- Backbone of a weight bench's sliding seat: joins two posts below to the seat and the backrest hinge above.
- Datum: hinge axis, which runs left to right. Distances are forward from it.
- Above: a 16 mm hinge tube at 0; two seat strips, each 50 mm long, centred at 66 and 276 mm. All rest on this part's level top, 8 mm below the axis.
- Below: two 45 mm square posts, centred at 17 and 199 mm and cut to suit.
- Room: hinge plates turn 49 mm to each side of the middle. The seat ends at 378 mm. Behind the axis, the declined backrest dips below the top face from 18.5 mm on, and from 16.5 mm on at the bottom of its swing.
- Push-in caps, 2.5 mm thick, close any open ends.
- Loads: 2,720 N on the seat, possibly all on the front strip; up to 2.7 kN of lift at the hinge.
- 30,000 a year.

Everything sits on a flat top, so I lay a 50 × 25 × 1.5 rectangular tube on its wide side. It gives the seat strips a broad footing and stays well inside the hinge plates.

The hardest case is the whole load on the front strip. The front strip is centred 54.5 mm ahead of the front post's face, so the moment is 2,720 × 54.5 ≈ 148 N·m. With a section modulus of 1,800 mm³ that makes 82 MPa, and S235 is enough. The hinge's lift acts right above the rear post and hardly bends the tube.

I make it 322 mm long. It starts 11 mm behind the hinge axis; with its cap it reaches 13.5 mm and stays clear of the declined backrest. In front it ends just beyond the strip, hidden under the seat.

It is sawn square and has no holes, since every neighbour is welded on.

The part in FreeCAD (millimetres):

```python
"""Top tube.

The origin is the middle of the rear end, 11 mm behind the hinge axis
and 20.5 mm below it; z runs forward and y up.
"""

import FreeCAD as App
import Part
from FreeCAD import Vector

TOP_TUBE = (50, 25, 1.5)
TOP_TUBE_L = 322


def profile(stock, inset=0):
    """The outline of a tube, drawn in by inset."""
    x = stock[0] / 2 - inset
    y = stock[1] / 2 - inset
    r = max(2 * stock[2] - inset, 1)
    z = Vector(0, 0, 1)
    edges = [
        Part.makeLine(Vector(x, r - y, 0), Vector(x, y - r, 0)),
        Part.makeCircle(r, Vector(x - r, y - r, 0), z, 0, 90),
        Part.makeLine(Vector(x - r, y, 0), Vector(r - x, y, 0)),
        Part.makeCircle(r, Vector(r - x, y - r, 0), z, 90, 180),
        Part.makeLine(Vector(-x, y - r, 0), Vector(-x, r - y, 0)),
        Part.makeCircle(r, Vector(r - x, r - y, 0), z, 180, 270),
        Part.makeLine(Vector(r - x, -y, 0), Vector(x - r, -y, 0)),
        Part.makeCircle(r, Vector(x - r, r - y, 0), z, 270, 360),
    ]
    return Part.Face(Part.Wire(edges))


stock = TOP_TUBE
length = TOP_TUBE_L

bore = profile(stock, stock[-1]).extrude(Vector(0, 0, length))
result = profile(stock).extrude(Vector(0, 0, length)).cut(bore)
Part.show(result)
```
